- Job: the base of a tote gripper that hangs on four tapes in a storage shaft.
- Datum: middle of its underside, z up.
- Tapes: M6 rods at (±292.5, ±165).
- Guide pins beneath: M6 at (±306, ±206).
- Latch shafts: along x at y = ±207, z = 20. Their supports stand on top, with M4 screws from below at x = ±230, 12 and 24 inboard of the shaft, and at x = 0, 12 and 37 inboard.
- Hooks: 4 thick, at x = ±221.8 and ±238.2, hanging through the plate. Their backs lie 19 inboard of the shaft; opening must stop at 16°.
- On top, M3: a circuit board at (±40, ±30), a cable box at (248, −58) and (248, −102), sensors at ±(212.5, 175) and ±(298, 0). The last two look down, 7 further out.
- Load: 343 N on the hooks.
- Room: 654 by 454, and 75 above the underside.
- 400 a year.

Nearly everything here is a hole in the right place, so the plate is laser cut from 3 mm 5052-H32 and folded. One cut places pins, tapes, hooks and latch supports relative to each other.

At 646 by 446 mm it keeps 4 mm to the guides on each side. Four flanges stand up to 28 mm. They stiffen the edges, where the load passes from the hooks to the tapes some 75 mm away, and leave the underside flat to land on a tote.

The hook slots also act as stops. Each is 5.5 mm wide, 0.75 mm clear of the hook on both sides, and ends 25.5 mm inboard of the shaft's axis, just where the hook's back arrives at 16°. The hooks need no stop pieces for opening.

Board, cable box and sensors screw into M3 threads in the sheet, six turns deep. Pairs of slots hold cable ties. Two windows of 90 by 80 mm are cut out as well.

The model, in CadQuery:

```python
"""Gripper plate."""

import math
import cadquery as cq

BOTH = (1, -1)
CLEAR = {4: 4.5, 6: 6.6}


def quad(x, y):
    return [(x, y), (-x, y), (-x, -y), (x, -y)]


def polar(radius, angle, centre=(0, 0)):
    return (centre[0] + radius * math.cos(math.radians(angle)), centre[1] + radius * math.sin(math.radians(angle)))


SHEET, BEND_R = 3, 4
TIE_SLOT, TIE_SLOT_GAP = (12, 6), 12  # two slots leave a bridge for a cable tie
TAPE_Y = 165
ROLLER_D = 75
ROLLER_X = 261
DROP_X = ROLLER_X + ROLLER_D / 2
REEL_AT = (248, -30)
REEL_COIL = 100
REEL_DROP = (REEL_AT[0], REEL_AT[1] - REEL_COIL / 2)
GRIP = (646, 446)
GRIP_FLANGE = 28
GUIDE_PINS = quad(306, 206)
LATCH_X = 230
LATCH_Y = 207
LATCH_H = 20
LATCH_BLOCK, HOOK_T, HOOK_GAP = (12, 32), 4, 0.2
LATCH_FEET, MOTOR_FEET = (-12, -24), (-12, -37)
HOOK_BACK = -19
LATCH_STOPS = (-1, 16)
ANCHOR = (12, 40, 30)
LATCH_SENSOR_AT, LANDED_SENSOR_AT = (212.5, 175), (298, 0)  # the shut hook's tail lies 1.5 over its sensor, and leaves its range at 4 degrees
GRIPPER_BOARD_HOLES = quad(40, 30)
GRIP_TIES = [(-110, 120, 90), (130, 95, 30), (155, 12, 0), (105, -45, 160)]  # each with a twin, turned half round


def shifted(points, by):
    return [(x + by[0], y + by[1]) for x, y in points]


def channel(plane, span, flange, width):
    """A sheet on z = 0 with a flange bent up at either end."""
    outer = BEND_R + SHEET
    return (
        cq.Workplane(plane)
        .moveTo(-span, flange)
        .vLineTo(outer)
        .tangentArcPoint((outer, -outer))
        .hLineTo(span - outer)
        .tangentArcPoint((outer, outer))
        .vLineTo(flange)
        .hLineTo(span - SHEET)
        .vLineTo(outer)
        .tangentArcPoint((-BEND_R, -BEND_R))
        .hLineTo(-span + outer)
        .tangentArcPoint((-BEND_R, BEND_R))
        .vLineTo(flange)
        .close()
        .extrude(width, both=True)
    )


def pan(size, flange):
    """A sheet on z = 0 with four flanges that reach to z = flange."""
    x, y = size[0] / 2, size[1] / 2
    relief = 2 * SHEET + BEND_R
    return channel("XZ", x, flange, y - relief).union(channel("YZ", y, flange, x - relief))


def windows(points, width, height, radius):
    """Cutters for rounded rectangular openings in the sheet."""
    return cq.Workplane("XY").pushPoints(points).rect(width, height).extrude(SHEET).edges("|Z").fillet(radius)


def twins(points):
    """Each point and its twin, turned half round."""
    return [(s * p[0], s * p[1], *p[2:]) for p in points for s in BOTH]


HOOK_X = [x + s * (LATCH_BLOCK[0] / 2 + HOOK_GAP + HOOK_T / 2) for x in (LATCH_X, -LATCH_X) for s in BOTH]
LATCH_SCREWS = [*((s * LATCH_X, LATCH_Y + y) for s in BOTH for y in LATCH_FEET), *((0, LATCH_Y + y) for y in MOTOR_FEET)]
HOOK_SLOT = (HOOK_BACK / math.cos(math.radians(LATCH_STOPS[1])) - LATCH_H * math.tan(math.radians(LATCH_STOPS[1])), 1)
ADJUSTERS = quad(DROP_X - ANCHOR[0] / 2, TAPE_Y)
TERMINAL_SCREWS = shifted([(0, 22), (0, -22)], REEL_DROP)
GRIPPER_HOLES = [*GRIPPER_BOARD_HOLES, *twins([LATCH_SENSOR_AT, LANDED_SENSOR_AT]), *TERMINAL_SCREWS]  # M3

hook_slots = windows(
    twins([(x, LATCH_Y + sum(HOOK_SLOT) / 2) for x in HOOK_X]), HOOK_T + 1.5, HOOK_SLOT[1] - HOOK_SLOT[0], 0.7
)

plate = (
    pan(GRIP, GRIP_FLANGE)
    .cut(hook_slots)
    .cut(windows(twins([(-175, 70)]), 90, 80, 15))
    .copyWorkplane(cq.Workplane("XY"))
)

for points, d in (
    ([*GUIDE_PINS, *ADJUSTERS, *twins([(LANDED_SENSOR_AT[0] + 7, 0)])], CLEAR[6]),
    (twins(LATCH_SCREWS), CLEAR[4]),
    (GRIPPER_HOLES, 3),
):
    plate = plate.pushPoints(points).circle(d / 2).cutBlind(SHEET)

for x, y, heading in twins(GRIP_TIES):
    spots = [polar(s * TIE_SLOT_GAP / 2, heading + 90, (x, y)) for s in BOTH]
    plate = plate.pushPoints(spots).slot2D(*TIE_SLOT, heading).cutBlind(SHEET)

result = plate
```
